A robot's hand bends on an axis held at both ends. The far end is in the main wrist frame; this part holds the near end, and must come off so that the hand can be taken out.

The datum is the bend axis (x) in the middle of the wrist, with z up along the forearm. The near journal carries a 12 × 21 × 5 ball bearing, from x = −27 to −32. The journal is hollow, and a thin lead enters it from outside. The wrist frame offers two bridges that end at x = −27, each 18 mm wide, with M3 threads at y = ±4.5, z = 45 and 124.5. Two M3 screws from the wrist's covers need threads here, at y = ±11, z = 42. The lead runs down outside, so stay inside x = −34. Nothing may rise above z = 130.

The bearing sees about 0.4 kN. 300 a year.

The load is slight: 0.4 kN sideways bends the narrowest 18 × 6 mm, 25 mm above the axis, with 10 N m, or 31 MPa. Stiffness and a true bearing seat matter more, so I mill a flat plate of 7075-T6.

Its thickness follows from the bearing: 5 mm of seat and a 1 mm lip make 6, and the outer face lies at x = −33, clear of the lead. The lip leaves an 18 mm hole, through which the lead reaches the hollow journal without rubbing.

The outline is a 16 mm radius round the bearing, then a strip 18 mm wide, like the bridges, up to z = 129. At z = 42 it swells into two ears for the covers' screws, tapped through the full 6 mm. The four M3 heads that hold the cheek are sunk 3 mm, flush with the face where the lead passes. With the lead drawn out and those four removed, the cheek can be drawn off sideways with its bearing, which frees this end of the axis.

The model, in CadQuery:

```python
"""Wrist cheek."""

import math
import cadquery as cq

SNUG = 0.01  # a rolling bearing's shaft is this much over its bore, and its housing this much under its outer ring: k5 and N7
LEAD = 0.4  # lead-in chamfer
CLEAR = {2: 2.4, 2.5: 2.9, 3: 3.4, 4: 4.5, 5: 5.5, 6: 6.6, 8: 9}
CAP_HEAD = {2: 3.8, 2.5: 4.5, 3: 5.5, 4: 7, 5: 8.5, 6: 10, 8: 13}  # ISO 4762

HUB_H = 6
FOREARM = 250
FOREARM_RING = 115  # elbow to the forearm's twist joint
WRIST_BRIDGE = 9
WRIST_TOP = FOREARM - FOREARM_RING - HUB_H
WRIST_HALF = 27
WRIST_CHEEK = 6
WRIST_BEARING = (12, 21, 5, 14.9)
WRIST_SCREWS = [(y, z) for y in (-4.5, 4.5) for z in (45, WRIST_TOP - 4.5)]
WRIST_SIDE_SCREW = (11, 42)


def polar(radius, angle, centre=(0, 0)):
    return (centre[0] + radius * math.cos(math.radians(angle)), centre[1] + radius * math.sin(math.radians(angle)))


def wrap(plane, *wheels):
    """The outline of a band laid anticlockwise round circles (u, v, radius); a negative radius presses in from outside."""
    runs = []
    for (u0, v0, r0), (u1, v1, r1) in zip(wheels, wheels[1:] + wheels[:1]):
        normal = math.degrees(math.atan2(v1 - v0, u1 - u0) - math.acos((r0 - r1) / math.hypot(u1 - u0, v1 - v0)))
        runs.append((polar(r0, normal, (u0, v0)), polar(r1, normal, (u1, v1)), normal))
    outline = plane.moveTo(*runs[-1][1])
    for k, (u, v, r) in enumerate(wheels):
        before, after = runs[k - 1], runs[k]
        turn = (after[2] - before[2]) % 360 - 360 * (r < 0)
        outline = outline.threePointArc(polar(r, before[2] + turn / 2, (u, v)), after[0]).lineTo(*after[1])
    return outline.close()


outer, ears = -WRIST_HALF - WRIST_CHEEK, [(side * WRIST_SIDE_SCREW[0], WRIST_SIDE_SCREW[1]) for side in (-1, 1)]
half = [(WRIST_BRIDGE + 16, 25, -16), (*ears[1], 4), (WRIST_BRIDGE + 16, WRIST_SIDE_SCREW[1] + 16, -16), (WRIST_BRIDGE - 2, WRIST_TOP - 2, 2)]

part = wrap(cq.Workplane("YZ", origin=(outer, 0, 0)), (0, 0, 16), *half, *((-y, z, r) for y, z, r in half[::-1])).extrude(WRIST_CHEEK)

# bearing seat, with a lead-in at its mouth
part = (
    part.faces(">X").workplane(origin=(0, 0, 0))
    .circle((WRIST_BEARING[1] - SNUG) / 2).cutBlind(-WRIST_BEARING[2])
    .edges(cq.selectors.NearestToPointSelector((-WRIST_HALF, 0, 0))).chamfer(LEAD)
)

# bore behind the bearing, counterbored clearance holes and side screws
result = (
    part.faces("<X").workplane(origin=(0, 0, 0))
    .hole(WRIST_BEARING[1] - 3)
    .pushPoints(WRIST_SCREWS).cboreHole(CLEAR[3], CAP_HEAD[3] + 0.5, 3)
    .pushPoints(ears).hole(3)
)
```
